This is the removable roof of a tracked robot's hull, and it carries the payload.

The datum is the payload turntable's axis. The hull is 350 mm wide and its opening runs from 370 mm ahead to 295 mm behind. M6 threads lie 157.5 mm either side, at −312, −248, −136, −48, 72, 132, 192 and 252 mm (plus is rearward).

The turntable's fixed ring, 134 mm inside and about 202 mm outside, sits on top and takes eight M8 screws from below on a 160 mm circle. Rain must not stand inside it. The load is 100 kg, with its centre 190 mm above the roof, on slopes of up to 30 degrees.

22 mm panel fittings go at the axis and at 235 mm. Underneath hang a receiver (four M4, 42 × 37 mm, centred 64 mm to the side at −258) and a sounder (two M2.5, 26 mm apart at −322; sound outlets at −314 and −288). Make 100 a year.

A flat plate is enough: 350 × 665 mm of 5052-H32, laser cut, which resists weather and is light to lift off.

Across a 30 degree slope the lower bolt line takes 425 N of weight and 295 N of tipping, 83.6 mm from the nearest of the ring's screws. Over a strip as wide as the 202 mm ring, 5 mm of plate sees 60,200 / 842 = 71 MPa. Stiffness decides the thickness: 3 mm would bend 4.6 times as far and let the payload rock.

The sixteen rim holes are 7 mm for M6, since they must meet threads in a welded hull. The ring's holes are 9 mm.

Four milled grooves, 56 × 10 mm and 1.5 mm deep, run outward under the fixed ring from 56.5 to 112.5 mm radius. They start inside its bore and end beyond it, so rain runs out without a hole into the hull. The program draws the rim sharp; it must be broken by 0.3 mm on both faces for the hands that lift it, before the plate is painted.

The part in build123d (millimetres):

```python
"""Deck. Rain in the ring's bore runs off through the grooves under the fixed ring."""

from math import cos, radians, sin
from build123d import *

HULL_W, WALL = 350, 3
DECK_FRONT = -370
DECK_REAR = 295
DECK_T = 5
DECK_BOLT_X, DECK_BOLT_Y = 157.5, (-312, -248, -136, -48, 72, 132, 192, 252)
COVER_HOLE = 7  # ISO 273 coarse, for M6; the hull's threads are set in holes drilled after welding
RECEIVER_AT, RECEIVER_HOLES = (64, -258), (42, 37)
SOUNDER_Y, SOUNDER_SPAN, SOUND_HOLES = -322, 26, ((-288, 8), (-314, 5))
ISOLATOR_Y = 235
PANEL_HOLE = 22.3
INNER_W = HULL_W - 2 * WALL
LEDGE_W = INNER_W - 2 * DECK_BOLT_X
RING_BORE = 134
RACE_D = 204
RING_PCD = 160
RING_BOLTS = 8
DRAINS, DRAIN = 4, (56, 10, 1.5)  # grooves in the deck that empty the ring's bore: length, width, depth
CLEAR = {2.5: 2.9, 3: 3.4, 4: 4.5, 5: 5.5, 6: 6.6, 8: 9, 10: 11}
SIDES = (1, -1)


def grid(across, along, at=(0, 0)):
    return [(at[0] + i * across / 2, at[1] + k * along / 2) for k in (-1, 1) for i in (-1, 1)]


def ears(span, at=(0, 0)):
    return [(at[0] + i * span / 2, at[1]) for i in (-1, 1)]


def circle_of(diameter, count, start=0):
    return [(diameter / 2 * cos(radians(start + 360 * k / count)), diameter / 2 * sin(radians(start + 360 * k / count))) for k in range(count)]


DECK_BOLTS = [(s * DECK_BOLT_X, y) for s in SIDES for y in DECK_BOLT_Y]
RING_HOLES = circle_of(RING_PCD, RING_BOLTS, 180 / RING_BOLTS)


def cover(front, rear, thickness, holes, window=0):
    """A plate as wide as the hull with (spots, diameter) holes; window, left at 0 here, would cut out all but a rim of that width across its ends."""
    with BuildPart() as plate:
        with BuildSketch():
            with Locations((0, (front + rear) / 2)):
                inset = 2 * WALL if window else 0
                RectangleRounded(HULL_W - inset, rear - front - inset, 2)
                if window:
                    RectangleRounded(INNER_W - 2 * LEDGE_W, rear - front - inset - 2 * window, 5, mode=Mode.SUBTRACT)
            for spots, d in holes:
                with Locations(*spots):
                    Circle(d / 2, mode=Mode.SUBTRACT)
        extrude(amount=thickness)
    return plate.part


DRAIN_R = (RING_BORE + RACE_D) / 4

plate = cover(DECK_FRONT, DECK_REAR, DECK_T, [
    (DECK_BOLTS, COVER_HOLE), (RING_HOLES, CLEAR[8]), ([(0, 0), (0, ISOLATOR_Y)], PANEL_HOLE), (grid(*RECEIVER_HOLES, RECEIVER_AT), CLEAR[4]),
    (ears(SOUNDER_SPAN, (0, SOUNDER_Y)), CLEAR[2.5]), *(([(0, y)], d) for y, d in SOUND_HOLES)])
with BuildPart() as deck:
    add(plate)
    with BuildSketch(Plane.XY.offset(DECK_T)):
        with PolarLocations(DRAIN_R, DRAINS):
            SlotOverall(*DRAIN[:2])
    extrude(amount=-DRAIN[2], mode=Mode.SUBTRACT)

result = deck.part
```
